This cover keeps debris and fingers out of a combat robot's wheel chain, and has to come off with the hub still in place. Take the wheel axle as centre, u toward the nose, v square to it, heights from the bulkhead it stands on. The chain runs 24.5 mm up, round pitch radii of 86.5 mm at the axle and 19.9 mm at u -129.8. A 30 mm round slipper, 31 mm high, moves from (-102, -62) to (-96, -52), and a 6 mm key must reach its screw from outside. At the small sprocket a bearing flange of 78 mm stands 7 mm high, with screw heads 3 mm higher. The hub's 92 mm flanges come out through the cover, the first at 27 to 39 mm. From 32 mm up, the turning wheel rim leaves a 163 mm radius free. Knocks are frequent. Two are needed yearly.

Knocks call for a plastic that dents and springs back, so the cover is HDPE, routed from 40 mm sheet with the hollow side up. At two a year a mould would never pay.

The inside follows the chain 7 mm outside its pitch circles, which leaves about 3 mm over the plates, and bulges round the slipper. Walls and face are 3 mm. At the small sprocket the outside then reaches 159.7 mm from the axle, about 3 mm inside the turning rim, so there is little room for a thicker wall.

A 96 mm opening passes the hub's flanges with 2 mm all round. A relief 80 mm wide and 8 mm high steps over the bearing flange. The cover's rounded end reaches only 29.9 mm from the small sprocket's axis, and the relief 40 mm, so the relief cuts right through the wall. At 11 mm, high enough for the screw heads too, it would leave a slot 4 mm high above the flange, which lets chips in to the small sprocket; at 8 mm the slot is 1 mm high. Of the four screw heads (on a 33.5 mm radius, at 45 degrees to u), the front two lie in the hollow. The rear two reach under the wall, and have pockets 11 mm wide and 11 mm high, which leave 0.75 mm round the 9.5 mm heads and 1 mm over them. A 12 mm pocket would break through the wall on the slipper's side. The 11 mm one leaves a skin of only 0.3 mm there; if that tears, the head still stands in the gap, but leaves up to 2 mm over its domed edge, where the slot leaves 1 mm. The 20 mm hole above the slipper covers the whole 12 mm travel of its screw. Left open, it would let in chips and a fingertip: with a new chain its edge lies 1 mm over the chain's plates. So a blind rubber grommet for a 20 mm hole in a 3 mm wall closes it whenever the robot runs, and comes out for the key. It may stand at most 5 mm deep behind the face, as the slipper lies 6 mm below.

Three M5 screws, on a 100 mm radius round the axle, go through full-height bosses merged into the wall.

The model, in build123d:

```python
"""Chain cover. z = 0 lies on the outer bulkhead; the hub comes out through its face."""

import math
from build123d import *

CLEAR = {3: 3.4, 4: 4.5, 5: 5.5, 6: 6.6, 8: 9, 10: 11}
HUB_FLANGE_D = 92
CHAIN_PITCH = 9.525
CHAIN_H = 8.2
WHEEL_CHAIN = (57, 13, 66)
CHAIN_SLACK = 0.3  # comes off the centre distance of the wheel chains; a slipper takes up the slack and the wear
SLIPPER_D = 30
SLIPPER_TRAVEL = 12
SLIPPER_KEY_HOLE = 20  # in the chain cover: a key reaches the slipper's screw through it and a window of the wheel; a blind grommet closes it when the robot runs
CHAIN_COVER_H, CHAIN_COVER_T, CHAIN_ROOM, CHAIN_BOSS_D = 40, 3, 7, 13  # the room is measured from the pitch circles
CUP_FLANGE_D = 78
CUP_FLANGE_T = 7
CUP_BOLT_R = 33.5
CUP_ROOM, HUB_OPENING = (CUP_FLANGE_D + 2, CUP_FLANGE_T + 1), HUB_FLANGE_D + 4  # in the chain cover
CUP_HEAD_ROOM = (11, CUP_FLANGE_T + 4)  # pockets over the cup's rear screw heads; 12 wide would break through the wall
UP = (0, 0, 1)
BASE = (Align.CENTER, Align.CENTER, Align.MIN)


def polar(r, degrees):
    return r * math.cos(math.radians(degrees)), r * math.sin(math.radians(degrees))


def chain_radius(teeth):
    return CHAIN_PITCH / 2 / math.sin(math.pi / teeth)


def centres(r1, r2, n1, n2, links, pitch):
    """The distance at which a chain or belt of so many pitches lies taut, and the angle of its runs."""
    c = links * pitch / 2
    for _ in range(40):
        a = math.asin((r1 - r2) / c)
        c = (links - n1 * (0.5 + a / math.pi) - n2 * (0.5 - a / math.pi)) * pitch / (2 * math.cos(a))
    return c, math.degrees(a)


def chain_data(large, small, links):
    return chain_radius(large), chain_radius(small), large, small, links, CHAIN_PITCH


LAYSHAFT_X = CHAIN_SLACK - centres(*chain_data(*WHEEL_CHAIN))[0]
WHEEL_R, PINION_R = chain_data(*WHEEL_CHAIN)[:2]
SLIPPER_ANGLE = 90 + math.degrees(math.asin((PINION_R - WHEEL_R) / LAYSHAFT_X))  # square to a run of the chain
SLIPPER_ENDS = [(LAYSHAFT_X / 2 + u, v) for pushed in (0, SLIPPER_TRAVEL)
                for u, v in [polar((WHEEL_R + PINION_R + CHAIN_H + SLIPPER_D) / 2 - pushed, SLIPPER_ANGLE)]]  # from the new chain inward; v is reversed here, and the cover turns it back
CHAIN_COVER_SCREWS = [polar(round(WHEEL_R + CHAIN_ROOM + CHAIN_BOSS_D / 2), angle) for angle in (-90, 0, 90)]
SLIPPER_MID = tuple((a + b) / 2 for a, b in zip(*SLIPPER_ENDS))


def through(points, d):
    with Locations(*points):
        Hole(d / 2)


def band(circles):
    """The outline of a band that runs anticlockwise round circles, each given as x, y and radius."""
    pairs = list(zip(circles, circles[1:] + circles[:1]))
    leaves = [math.degrees(math.atan2(v - y, u - x) - math.acos((r - s) / math.hypot(u - x, v - y))) for (x, y, r), (u, v, s) in pairs]
    with BuildSketch(mode=Mode.PRIVATE) as shape:
        with BuildLine():
            for ((x, y, r), (u, v, s)), start, end in zip(pairs, leaves[-1:] + leaves, leaves):
                CenterArc((x, y), r, start, (end - start) % 360)
                Line(Vector(x, y) + polar(r, end), Vector(u, v) + polar(s, end))
        make_face()
    return shape.sketch


def chain_cover_outline(wall):
    """Round both sprockets and the slipper; the outside also takes in the bosses of the screws."""
    wheel, pinion = (0, 0, WHEEL_R + CHAIN_ROOM + wall), (LAYSHAFT_X, 0, PINION_R + CHAIN_ROOM + wall)
    slipper = (SLIPPER_ENDS[0][0], -SLIPPER_ENDS[0][1], SLIPPER_D / 2 + 2 + wall)
    bosses = [circle for x, y in CHAIN_COVER_SCREWS for circle in ((x, y, CHAIN_BOSS_D / 2), wheel)]
    return band([pinion, slipper, *(bosses if wall else [wheel])])


with BuildPart() as cover:
    extrude(chain_cover_outline(CHAIN_COVER_T), amount=CHAIN_COVER_H, dir=UP)
    extrude(chain_cover_outline(0), amount=CHAIN_COVER_H - CHAIN_COVER_T, dir=UP, mode=Mode.SUBTRACT)
    with Locations((LAYSHAFT_X, 0)):  # clears the bearing cup and its screws
        Cylinder(CUP_ROOM[0] / 2, CUP_ROOM[1], align=BASE, mode=Mode.SUBTRACT)
        with Locations(polar(CUP_BOLT_R, 135), polar(CUP_BOLT_R, 225)):  # the front two heads lie in the hollow
            Cylinder(CUP_HEAD_ROOM[0] / 2, CUP_HEAD_ROOM[1], align=BASE, mode=Mode.SUBTRACT)
    Hole(HUB_OPENING / 2)
    through([(SLIPPER_MID[0], -SLIPPER_MID[1])], SLIPPER_KEY_HOLE)
    through(CHAIN_COVER_SCREWS, CLEAR[5])

result = cover.part
```
